A row of insulators in a static-eliminator bar must stay pressed together although its length varies with tolerance and temperature. This part does the pressing at one end of the row. It sits on a 4.5 mm silicone-insulated high-voltage core and must grip it, so that nothing slides off during assembly. Taking the last insulator's flat face as zero, the floor of a 10.6 mm round socket faces it at 9 mm, and that distance can be anything from 8 to 9.9 mm. The push should be about 5 N at 9 mm, never above 20 N, and contact must never be lost. It works at 0 to 45 °C; 4,000 are needed a year.

A steel spring has no place beside a high-voltage core, so the push comes from soft rubber. Stock silicone tube of 40 Shore A, 4 mm inside and 7 mm outside, only has to be cut square to length and needs no mould.

The 4 mm bore stretches over the 4.5 mm core and grips it. Stretching the bore by 12.5% shortens this thick tube by about 2.5%, from 10.5 mm to 10.24 mm. At 9 mm it is squeezed by 1.24 mm, or 12%. With 25.9 mm² of section and a modulus of about 1.7 MPa, that gives 5 N. At 8 mm the push is about 10 N.

When the faces are 9.9 mm apart, 0.34 mm of squeeze is left. This sets the length: a tube of 8 mm outside, cut 10 mm long, also gives 5 N at 9 mm, but on the core it is only 9.81 mm long, so at 9.9 mm it is 0.09 mm too short and loses contact. Cut 10.5 mm long, that thicker tube would push with about 8 N at 9 mm, hence the 7 mm outside. Contact at 9.9 mm is still to be tested.

Rubber keeps its volume, so the tube swells as it shortens. At 8 mm it is about 8 mm across; the 10.6 mm socket clears it.

CAD program (OpenSCAD, mm):

```openscad
// Buffer, at its free length. x runs along the core; the origin is the tube's middle, not the last insulator's face.

$fn = 96;

buffer_d = 7;
buffer_bore = 4;
buffer_l = 10.5;
eps = 0.01;

module buffer() {
    rotate([0, 90, 0])
        difference() {
            cylinder(d = buffer_d, h = buffer_l, center = true);
            cylinder(d = buffer_bore, h = buffer_l + 2 * eps, center = true);
        }
}

buffer();
```
